- Carries the three power terminals in a motor's connection box
- Datum: the middle of its foot, which rests on two metal bosses with M4 threads 55 mm apart
- Terminals: three M4 by 16 hexagon-head studs, heads 7 mm across flats and 2.8 mm high, with nuts on top
- Each takes a bare ring lug 8 mm wide, which reaches 12 mm from the stud's middle; the leads arrive from one long side
- Studs must not turn when the nuts are tightened, and their heads must stay clear of metal below
- 210 V between neighbours; a loose strand must not bridge two terminals
- Room: 19.5 by 67 mm, 27 mm high; warm, closed box
- 8,000 a year

Nuts are tightened hard on this part in a warm box, and a thermoplastic would slowly creep under them. Phenolic does not soften, so the board is compression moulded in bakelite.

It is 18 by 65 mm and 6 mm thick. The studs go in from below, 15 mm apart. Hexagon pockets, 7.3 mm across flats, keep them from turning. The pockets are 3.2 mm deep and the heads 2.8 mm, so the heads stay 0.4 mm inside the foot, and 2.8 mm of board remains above them to be clamped.

Four barriers, 2 mm thick and 8 mm high, stand beside the studs. They leave 13 mm for each 8 mm lug and its nut. But they end 8 mm from the studs' line and the lugs reach 12 mm, so the last 4 mm of each barrel stands past them: if it is bare, a strand that escapes there, or two lugs turned towards each other, can bridge two terminals. The room ends 9.75 mm from the middle, too soon for longer barriers, so the leads' designer is asked for a heat-shrink sleeve on each lug, 10 mm long, over its whole 5 mm barrel and the first 5 mm of the lead's insulation. Bare metal then ends 7 mm from the studs' line, 1 mm inside the barriers' ends. Everything is drafted along one direction, so a plain two-part mould releases the board with all its holes finished.

The model, in build123d:

```python
"""Terminal board."""

from build123d import *

M4_CLEAR = 4.5
TERMINAL_SCREWS = 55
TERMINAL_PITCH = 15
TERMINAL_BOARD, TERMINAL_POCKET, BARRIER_H = (18, 65, 6), 3.2, 8
NUT = (7, 3.2)  # ISO 4032: across flats, height


def level(z):
    return Plane.XY.offset(z)


width, length, height = TERMINAL_BOARD
with BuildPart() as board:
    with BuildSketch():
        RectangleRounded(width, length, 3)
    extrude(amount=height, taper=1.5)
    # barriers between the studs; the lugs' barrels reach past them and need sleeves
    with BuildSketch(level(height)):
        with GridLocations(0, TERMINAL_PITCH, 1, 4):
            RectangleRounded(width - 2, 2, 0.7)
    extrude(amount=BARRIER_H, taper=1.5)
    # hexagon pockets keep the studs from turning
    with BuildSketch():
        with GridLocations(0, TERMINAL_PITCH, 1, 3):
            RegularPolygon(NUT[0] / 2 + 0.15, 6, major_radius=False)
    extrude(amount=TERMINAL_POCKET, taper=1, mode=Mode.SUBTRACT)
    with BuildSketch():
        with GridLocations(0, TERMINAL_PITCH, 1, 3):
            Circle(M4_CLEAR / 2)
        with GridLocations(0, TERMINAL_SCREWS, 1, 2):
            Circle(M4_CLEAR / 2 + 0.1)
    extrude(amount=height, taper=1, mode=Mode.SUBTRACT)

result = board.part
```
